Dust and splashing water must stay out between a robot joint's housing and its plastic lid.

- The housing's rim is the end of a cylinder, 151 mm outside and 142 mm inside, cut off flat at 20° to square.
- The lid's edge lies parallel to it, 1.35 mm above. Hard supports fix this gap, give or take a few tenths.
- The lid presses on the rim from about 73.5 mm radius outward, seen along the joint's axis. A skirt on the lid surrounds the rim at 75.75 mm radius.
- Nothing may hang into the joint, where wires and a circuit board lie.
- The lid comes off for service and goes back on by hand, with six small screws.
- 6,000 a year.

A slanted cut turns the round rim into an ellipse, so a round ring would not follow it. The gasket's half axes are 80.0 and 75.2 mm outside, 75.6 and 71 mm inside: the radii divided by cos 20° along the slope.

The inner edge matches the housing's wall, so nothing hangs inside. The outer edge stays 0.3 mm within the housing's skin and clear of the lid's skirt.

Six small screws cannot squeeze solid rubber evenly over such a long rim; soft foam they can. It must be closed-cell, here EPDM, because open cells let water through. Sheet 2 mm thick closes to 1.35 mm, a squeeze of 0.65 / 2 = 33%. If the gap is 0.3 mm too wide, 0.35 mm of squeeze is left.

The shape is flat with one thickness, so a steel-rule die cuts it from sheet in one stroke.

The sheet has adhesive on one face, which sticks the ring to the housing's rim. Without it, nothing would hold the limp ring on the sloping rim while the lid is off. If it slipped 75.2 - 73.5 = 1.7 mm inward, it would leave the lid's edge, leak and hang into the joint. The fitter wipes the rim free of oil and lays the ring flush with the inside of the housing's wall. It then stays there when the lid comes off for service.

The part in build123d (millimetres):

```python
"""Large lid gasket, drawn flat and not squeezed: z = 0 is the adhesive face, on the housing's rim, x runs up the rim's slope."""

import math
from dataclasses import dataclass
from build123d import *

KEYHOLE = {  # thread: wide end, slot, twist, rim, gap for the spanner, screw length, thread depth, depth of the port's ring
    3: (6.8, 3.4, 8, 2.5, 4.5, 10, 8.2, 10.2),
    4: (8.5, 4.5, 9, 3, 5, 12, 10.2, 12.7),
    6: (12, 6.6, 10, 3.5, 6.5, 16, 14.2, 17.3),
}
COUPLING_SCREWS = 10
SPIGOT = 5
SEAM_STEP = 1.7  # at the turning seam, housing and output flange are stepped this far under the housing's skin


@dataclass(frozen=True)
class Coupling:
    """Ten hexagon screws in a port, and the keyhole rim that twists under their heads. z = 0 is the port's face, +x the alignment screw."""

    port: float
    rim_d: float
    circle: float
    pilot: float
    m: int
    bore: float = 0  # of a tube's end ring
    thicker: float = 0  # added to the rim
    shallower: float = 0  # taken off the threads, where the gear's grease room lies behind them

    def __post_init__(self):
        wide, slot, twist, rim, gap, screw, depth, ring = KEYHOLE[self.m]
        rim += self.thicker
        depth -= self.shallower
        vars(self).update(wide=wide, slot=slot, rim=rim, gap=gap, screw=screw, depth=depth, neck=rim + gap, ring=ring,
                          twist=math.degrees(2 * twist / self.circle), angles=[(k + 0.5) * 360 / COUPLING_SCREWS for k in range(COUPLING_SCREWS)])


LARGE_SEAM = Coupling(port=147, rim_d=150, circle=134, pilot=120, m=6)
BEARING_WIDTH = 7
BEARING_LIP = 1.5
CLIP = 0.8
SHAFT_SEAL = 4
GREASE_WEB = 1.2
LINING = 1
LINING_WIDTH = 5
SPRING_CONE = 0.15
STAR, LINING_CLEAR = 2, 0.8
PIN_LENGTH = 12
PIN_CLEAR = 0.8
ROD_D = 2
GUIDE_LENGTH = 10
BOSS = 12
GUARD = (20, 3, 8)  # the wall between brake star and motor leads: wide, thick, high
PLATE, SPACER, BOARD = 4, 3.5, 1.6
CHIP = 1
MAGNET_GAP = 0.5
MAGNET_RING = 3.5
RING_SHIM = 1
LID_GASKET = 2


@dataclass(frozen=True)
class Size:
    """One size of joint. z runs from the output to the lid, x out of the side port; the two axes cross at the origin."""

    name: str
    d: float
    out: float  # output face
    seam: Coupling
    rim: float  # where the slanted lid seat crosses the axis
    slant: float
    top: float
    saddle: float  # the lid's skirt keeps this far from the side port's axis
    post_r: float
    post_angles: tuple
    pillar: float
    wall: float
    hub: float
    gear: tuple  # frame size, outside, screw circle, thread, length, bearing width, brim, screw length
    spline: tuple  # flexspline; circular spline's outside, width, screw circle, screw length
    motor: tuple  # outside, bore, stack, winding head, slots, poles
    shelf: float
    tube: float
    tube_bearing: float
    brake_angle: float
    lead_angle: float
    key_angle: float  # from here a straight key reaches both encoders' set screws
    tie_posts: tuple  # the pillars that take the wires from the side port and from the wire tube
    clutch: tuple  # a disc spring's thickness, free height and N as fitted
    star: tuple  # the brake star's spokes: number, root, tip, fillet
    board_angles: tuple
    bridge: tuple  # a power transistor's length, how far it lies from the motor socket; that socket's pins a phase, radius and angle

    def __post_init__(self):
        s = vars(self)
        s.update(zip(("frame", "gear_d", "gear_circle", "m", "gear_length", "race", "brim", "gear_screw"), self.gear))
        s.update(zip(("flex_d", "spline_d", "spline_width", "spline_circle", "output_screw"), self.spline))
        s.update(zip(("stator_d", "stator_bore", "stack", "winding", "slots", "poles"), self.motor))
        s.update(zip(("fet", "fet_x", "phase_pins"), self.bridge))
        s.update(seam_land=self.d - 2 * SEAM_STEP, tube_bore=self.tube - 3, tube_start=-self.out - SPIGOT - 1)
        s.update(shaft_bore=self.tube + 2, tail=self.tube + 6, journal=self.tube + 10, cam_seat=self.tube + 12, rotor_seat=self.tube + 15, bearing=self.tube + 22)
        s.update(disc_d=self.tube + 32, ring_d=self.tube + 14, room_r=self.d / 2 - self.wall, pin_r=self.stator_d / 2 + 3)
        s.update(plate_r=self.room_r - 2, board_r=self.room_r - 2.5, screw_r=self.room_r - 7, optic_r=self.disc_d / 2 - 3.5, chip_r=self.tube / 2 + 5)
        s.update(star_r=self.pin_r - ROD_D / 2 - 0.5, lining_d=self.tail + 2 * LINING_WIDTH, seal_land=self.cam_seat + 3, ring_seat=self.tube - 1)
        s.update(boss_r=self.star_r + 1, tie_angles=[self.post_angles[k] for k in self.tie_posts])
        s.update(notch_r=self.room_r - 5, lead_way=(self.room_r + self.boss_r + GUARD[1]) / 2, gear_start=15 * (len(self.post_angles) != 4))
        s.update(power_r=0.72 * self.board_r, bus_r=0.48 * self.board_r, socket_angles=[a + 32 for a in self.tie_angles])
        s.update(motor_socket=polar(*self.bridge[3:])[:2], brake_socket=(0.64 * self.board_r, self.brake_angle + 30))
        s.update(front=self.seam.neck - self.out, spline_z=self.hub - self.out)
        s.update(seat=self.spline_z + self.gear_length)
        s.update(race_z=self.seat - self.brim - self.race, stack_z=self.seat + 1 + self.winding)
        s.update(bulkhead=self.stack_z + self.stack + self.winding + 1, lead_floor=self.stack_z + self.stack + 0.5, seal_z=self.seat - GREASE_WEB - SHAFT_SEAL)
        s.update(bearing_z=self.bulkhead + 2, bearing_top=self.bulkhead + 2 + BEARING_WIDTH)
        s.update(back=self.bearing_top + BEARING_LIP)
        s.update(star_z=self.back + LINING_CLEAR + LINING, plate_z=self.back + BOSS)
        s.update(spring_z=self.star_z + STAR + LINING, clip_z=self.star_z + STAR + LINING + 3 * (self.clutch[0] + SPRING_CONE), guide_z=self.star_z - PIN_CLEAR - GUIDE_LENGTH)
        s.update(disc_z=self.clip_z + CLIP, shaft_end=self.plate_z - 1, pin_z=self.star_z - PIN_CLEAR - PIN_LENGTH, board_z=self.plate_z + PLATE + SPACER)
        s.update(ring_z=self.board_z + BOARD + CHIP + MAGNET_GAP, boss_z=self.plate_z + PLATE + self.pillar)
        s.update(tube_end=self.ring_z + MAGNET_RING + RING_SHIM, code_hub=self.shaft_end - self.disc_z)


LARGE = Size("Large", d=151, out=89.3, seam=LARGE_SEAM, rim=48, slant=20, top=87, saddle=79, post_r=60, post_angles=(30, 90, 150, 210, 270, 330), pillar=40, wall=4.5, hub=14.5,
             gear=(32, 142, 132, 5, 42, 23, 4, 40), spline=(82, 110, 14, 100, 25), motor=(108, 76, 26, 7, 18, 16), shelf=13, tube=25, tube_bearing=32,
             brake_angle=120, lead_angle=240, key_angle=165, tie_posts=(0, 2), clutch=(0.6, 1.45, 280), star=(3, 13, 2.5, 5), board_angles=(76, 196, 312), bridge=(6, 6.2, 2, 40, -16))


def polar(r, angle, z=0):
    return (r * math.cos(math.radians(angle)), r * math.sin(math.radians(angle)), z)


def gasket_axes(s):
    return [(r / math.cos(math.radians(s.slant)), r) for r in (s.d / 2 - 0.3, s.room_r)]


s = LARGE

outer, inner = gasket_axes(s)
with BuildPart() as gasket:
    with BuildSketch():
        Ellipse(*outer)
        Ellipse(*inner, mode=Mode.SUBTRACT)
    extrude(amount=LID_GASKET)

result = gasket.part
```
